Needed 600 times a year, this nut keeps an O-ring of 6.07 x 1.78 mm in its open recess at the end of a stainless 316 seal body, and guides a 6.35 mm sample tube into it. From the body's end face as datum, the recess is 9.3 mm wide, and an M14 x 1 male thread runs from 3 to 7 mm behind the face. Tubes arrive up to 1.5 mm off centre, a hot oven's jacket passes 4.5 mm in front of the face, the joint reaches 250 °C under helium at 4 bar, and laboratory staff remove the nut with a spanner whenever the ring wears.

An off-centre tube must find its way in by itself. The mouth is a 45° cone from 10.6 down to 6.6 mm, which catches a tube up to 2.1 mm off its axis. A short 6.6 mm bore then leaves 0.25 mm of play and covers the O-ring's recess, so the ring can't follow the tube out.

The nut stands 3 mm in front of the body's face, 1.5 mm short of the oven's jacket. Behind the face it reaches 7 mm and uses the full length of the thread. Gas at 4 bar on a 9.3 mm circle pushes with only 27 N, so four turns are plenty. The first 2 mm behind the face stay unthreaded, since the body has no thread there.

Stainless 316 stands the heat and the vapours. But the body is 316 too, and bare threads of that pair gall when they are turned dry again and again, so a bare nut could seize on the body. The nut's thread is therefore silver-plated, 5 µm thick; grease would taint the samples. The silver takes 20 µm off the pitch diameter of a 6H thread, and a body thread cut to the usual 6g leaves at least 26 µm for it. Turning from 17 mm hexagon bar gives the spanner flats without milling and leaves 1.5 mm of wall outside the thread.

CAD program (OpenSCAD, mm):

```openscad
// Seal nut. Keeps the O-ring in its gland; its cone leads the tube in.

$fn = 96;

TUBE_D = 6.35;
SEAL_AF = 17;  // hexagon bar
SEAL_D = 20;  // the circle round its corners
SEAL_CHAMFER = 0.9;
SEAL_THREAD = 14;  // M14 x 1, cut to 6H, then silver-plated 5 µm thick against galling
NUT_H = 10;
NUT_TOP = 3;

// A round piece, from the (diameter, z) of its half section.
module turned(profile) {
    rotate_extrude()
        polygon([for (p = profile) [p[0] / 2, p[1]]]);
}

// A piece turned from the seals' hexagon bar; a flat looks along y.
module hexagon_bar(profile) {
    intersection() {
        turned(profile);
        linear_extrude(height = 200, center = true)
            circle(r = SEAL_AF / 2 / cos(30), $fn = 6);
    }
}

foot = NUT_TOP - NUT_H;
core = SEAL_THREAD - 1;

hexagon_bar([
    [SEAL_THREAD, foot],
    [SEAL_AF - 0.4, foot],
    [SEAL_D, foot + SEAL_CHAMFER],
    [SEAL_D, NUT_TOP - SEAL_CHAMFER],
    [SEAL_AF - 0.4, NUT_TOP],
    [TUBE_D + 4.25, NUT_TOP],
    [TUBE_D + 0.25, NUT_TOP - 2],
    [TUBE_D + 0.25, 0],
    [core, 0],
    [core, -2],
    [SEAL_THREAD, -2]
]);
```
